The small motor that tilts a robot's wrist hangs in an opening of the wrist fork and drives a belt. This piece holds it and lets the belt be tightened. Datum: the motor's axis; "ahead" is toward the driven pulley, 132 mm away.
- Motor: 40 mm square flange, 30 mm pilot 2.5 high, two 4.5 mm holes on a 46 mm circle at 45°. Its screws come from behind the flange.
- Fork: a pocket 44 mm wide and 12 deep, its corners rounded to 8 mm radius, ending 36 mm behind the datum. In its floor are an opening of 46 × 42 mm for the motor, and M4 threads 28 mm behind at ±12 and 36 mm ahead at ±5.5.
- Belt: its runs pass 11.9 mm either side of the centreline at the front threads, with teeth 1.2 mm deep on the inside. It pulls up to 84 N.
- The fork's screws must be reachable with the belt on.
- 200 a year.

A flat plate across the opening does both jobs. It is 77.5 × 41 mm, laser cut from 4 mm steel, which is plenty for 84 N.

The motor's screws come from behind, so the plate has two tapped M4 holes for them, and motor and plate go in as one. A 30.3 mm hole centres the motor by its pilot.

Four slots of 7 × 4.5 mm lie along the belt and let the plate slide 1.5 mm each way. It ends 34 mm behind the motor's axis, so it still clears the pocket's end when it is pulled right back. The two front slots lie between the belt's runs: a 7 mm screw head at 5.5 mm from the centreline clears the belt's teeth by 1.7 mm, so a straight key reaches all four screws with the belt taut.

The model, in build123d:

```python
"""Motor 5 plate."""

import math
from typing import NamedTuple
from build123d import *

DRILL_POINT = 140
PITCH = {3: 0.5, 4: 0.7, 5: 0.8, 6: 1, 8: 1.25, 10: 1.5, 12: 1.75, 20: 1.5}
TAP_DRILL = {3: 2.5, 4: 3.3, 5: 4.2, 6: 5, 8: 6.8, 10: 8.5, 12: 10.2, 20: 18.5}
WAYS = {"+X": (1, 0, 0), "-X": (-1, 0, 0), "+Y": (0, 1, 0), "-Y": (0, -1, 0), "+Z": (0, 0, 1), "-Z": (0, 0, -1)}
CUT = Mode.SUBTRACT


class Holes(NamedTuple):
    """Like holes in one face. way points out of the face; sink is a counterbore's diameter and depth."""
    points: tuple
    way: str
    d: float
    depth: float
    tapped: bool = False
    blind: bool = False
    sink: tuple = (0, 0)
    reamed: bool = False


def tapped(points, way, size, depth, blind=True):
    return Holes(tuple(points), way, size, depth, True, blind)


def facing(way, origin=(0, 0, 0)):
    """A plane whose z points that way."""
    return Plane(origin, x_dir=(0, 1, 0) if way[1] == "X" else (1, 0, 0), z_dir=WAYS[way])


def polar(r, degrees):
    return r * math.cos(math.radians(degrees)), r * math.sin(math.radians(degrees))


def on(axis, level, spots):
    """Points on the face at that level of an axis; spots are the other two coordinates, in the order x, y, z."""
    k = "XYZ".index(axis)
    return tuple((*spot[:k], level, *spot[k:]) for spot in spots)


def circle_of(count, pcd, first=0, centre=(0, 0)):
    return [(centre[0] + u, centre[1] + v) for u, v in (polar(pcd / 2, first + 360 * k / count) for k in range(count))]


def oblong(u0, u1, v0, v1, r=0):
    return [(u0, v0, r), (u1, v0, r), (u1, v1, r), (u0, v1, r)]


def both_sides(half, about=0):
    """An outline from one of its halves, mirrored in the first (0) or second (1) coordinate."""
    other = [((-p[0], p[1]) if about == 0 else (p[0], -p[1])) + tuple(p[2:]) for p in reversed(half) if p[about] != 0]
    return list(half) + other


def bends(outline):
    """For each corner (u, v, radius) of a closed outline: where its arc starts, its middle, where it ends, its radius (negative clockwise)."""
    out = []
    for before, corner, after in zip(outline[-1:] + outline[:-1], outline, outline[1:] + outline[:1]):
        p, r = Vector(*corner[:2]), corner[2] if len(corner) > 2 else 0
        a, b = (Vector(*before[:2]) - p).normalized(), (Vector(*after[:2]) - p).normalized()
        if not r:
            out.append((p, p, p, 0))
            continue
        half = math.acos(a.dot(b)) / 2
        out.append((p + a * (r / math.tan(half)), p + (a + b).normalized() * (r / math.sin(half) - r), p + b * (r / math.tan(half)), math.copysign(r, b.cross(a).Z)))
    return out


def sketch(outline, at=Plane.XY):
    """The face inside an outline of corners (u, v) or (u, v, radius); it looks along the plane's z."""
    turns, edges = bends(list(outline)), []
    for (start, middle, end, r), following in zip(turns, turns[1:] + turns[:1]):
        if r:
            edges.append(Edge.make_three_point_arc(start, middle, end))
        if (following[0] - end).length > 1e-6:
            edges.append(Edge.make_line(end, following[0]))
    face = Face(Wire(edges))
    return at.from_local_coords(face if face.normal_at().Z > 0 else -face)


def spin(profile, at=Plane.XY, mode=Mode.ADD):
    """Revolves a profile of (radius, z) about the plane's z."""
    return revolve(sketch(profile, Plane(at.origin, x_dir=at.x_dir, z_dir=-at.y_dir)), Axis(at.origin, at.z_dir), mode=mode)


def ring(outer, inner, z0, z1, at=Plane.XY, mode=Mode.ADD):
    return spin(oblong(inner / 2, outer / 2, z0, z1), at, mode)


def slab(outline, z0, z1, at=Plane.XY, mode=Mode.ADD):
    return extrude(sketch(outline, at.offset(z0)), z1 - z0, dir=at.z_dir, mode=mode)


def drill_size(holes):
    return TAP_DRILL[holes.d] if holes.tapped else round(holes.d - 0.2, 1) if holes.reamed else holes.d


def drilled_depth(holes):
    """How deep the drill's full diameter goes: three pitches past a blind thread, and 0.6 past a reamer."""
    return holes.depth + holes.blind * (3 * PITCH[holes.d] if holes.tapped else 0.6 * holes.reamed)


def cut_holes(*patterns, above=0):
    for holes in patterns:
        r, (sink, sunk) = holes.d / 2, holes.sink
        profile = [(0, above), (sink / 2, above), (sink / 2, -sunk), (r, -sunk)] if sink else [(0, above), (r, above)]
        profile = [p for k, p in enumerate(profile) if p not in profile[:k]] + [(r, -holes.depth)]
        if holes.blind and (holes.tapped or holes.reamed):
            r = drill_size(holes) / 2
            profile += [(r, -holes.depth), (r, -drilled_depth(holes))]
        profile.append((0, -drilled_depth(holes) - holes.blind * r / math.tan(math.radians(DRILL_POINT / 2))))
        tool = Solid.revolve(sketch(profile, Plane.XZ), 360, Axis.Z)
        add([tool.moved(facing(holes.way, p).location) for p in holes.points], mode=CUT)


MOTOR_5_Y = 132
MOTOR_5_PLATE_SPOTS = both_sides([(MOTOR_5_Y + 28, 12), (MOTOR_5_Y - 36, 5.5)], 1)      # the front two are reached between the runs of the belt


class Servo(NamedTuple):
    frame: float        # the square
    pilot: tuple        # diameter, height
    holes: tuple        # count, circle, screw
    shaft: tuple        # diameter, length, key width (0: a flat)
    flange: float
    stator: float       # the lengths of the three sections
    brake: float
    encoder: tuple      # diameter, length
    rotor: float        # magnet diameter
    end: tuple = (6, 18)    # the thread in the shaft's end: size, depth


SERVO_40 = Servo(40, (30, 2.5), (2, 46, 4), (8, 25, 0), 5, 54, 24, (36, 17), 21, (3, 9))
MOTOR_PLATE_5 = 4


class Flat(NamedTuple):
    thickness: float
    outline: object     # corners, or a diameter
    rounds: tuple = ()  # x, y, diameter
    windows: tuple = ()
    threads: tuple = ()


def through(thickness, spots, size):
    return tapped(on("Z", thickness, spots), "+Z", size, thickness, blind=False)


def slots(spots, half_x, half_y):
    return [oblong(x - half_x, x + half_x, y - half_y, y + half_y, min(half_x, half_y)) for x, y in spots]


PLATE_5_SPOTS = [(MOTOR_5_Y - y, z) for y, z in MOTOR_5_PLATE_SPOTS]
MOTOR_5_PLATE = Flat(MOTOR_PLATE_5, oblong(-34, 43.5, -20.5, 20.5, 7), [(0, 0, SERVO_40.pilot[0] + 0.3)], slots(PLATE_5_SPOTS, 3.5, 2.25), [through(MOTOR_PLATE_5, circle_of(2, SERVO_40.holes[1], 45), 4)])
flat = MOTOR_5_PLATE

with BuildPart() as piece:
    if isinstance(flat.outline, list):
        slab(flat.outline, 0, flat.thickness)
    else:
        ring(flat.outline, 0, 0, flat.thickness)
    for x, y, d in flat.rounds:
        ring(d, 0, 0, flat.thickness, facing("+Z", (x, y, 0)), CUT)
    for window in flat.windows:
        slab(window, 0, flat.thickness, mode=CUT)
    cut_holes(*flat.threads)

result = piece.part
```
